- Guides 18 cables and water hoses, 3 to 12 mm thick, through the middle of a large bearing, and carries the code tape that reports the bearing's angle.
- It turns with a gear, through 222° at up to 40°/s. Datum: the gear's rear end, on the axis, positive to the rear.
- The gear's 130 mm bore runs 45 mm forward from the datum.
- A fixed plate with a 140 mm bore stands from 29 to 49 mm.
- The tape is 10 mm wide and 1.5 mm thick and lies from 52 to 62 mm. The reading head's face is 67 mm from the axis and wants a gap of 0.5 mm.
- The lines twist and rub inside. Only their drag loads the part.
- 300 a year.

The reading head decides the diameter: 67 mm less the gap and the tape leaves a radius of 65 mm. That is also the gear's bore, so one plain tube of 129.9 mm does both jobs, with no step to turn.

It is 88 mm long. The front 24 mm is bonded into the gear, which is ample for cable drag, and the rear end stands 2 mm past the tape. In the fixed plate it runs with 5 mm of air all round.

The bore is 120 mm, leaving a wall of about 5 mm that stays round in the chuck. Aluminium 6061 turns cleanly from tube in two chuckings. Every edge has a 1 mm chamfer: inside for the cables' jackets, outside to lead the tube into the glue joint.

The part in CadQuery (millimetres):

```python
"""Pivot duct. Bonded in the gear; shields the cables through the bearing, and carries the pivot's code tape behind the head plate.
Built from its front end: z = 0 lies 24 mm forward of the gear's rear end, and z points to the rear."""

import cadquery as cq

PLATE = 20
COLUMN_FRONT = 1305
RING_WIDTH = 35
PIVOT_SEAT = COLUMN_FRONT + 2
PIVOT_BORE = 130
GEAR_FACE = PIVOT_SEAT - RING_WIDTH
DUCT_SPAN, DUCT_WALL = (GEAR_FACE - 20, COLUMN_FRONT + PLATE + 15), 5
DUCT_OD = PIVOT_BORE - 0.1

result = (
    cq.Workplane("XY")
    .circle(DUCT_OD / 2)
    .circle(PIVOT_BORE / 2 - DUCT_WALL)
    .extrude(DUCT_SPAN[1] - DUCT_SPAN[0])
    .edges("%CIRCLE")
    .chamfer(1)
)
```
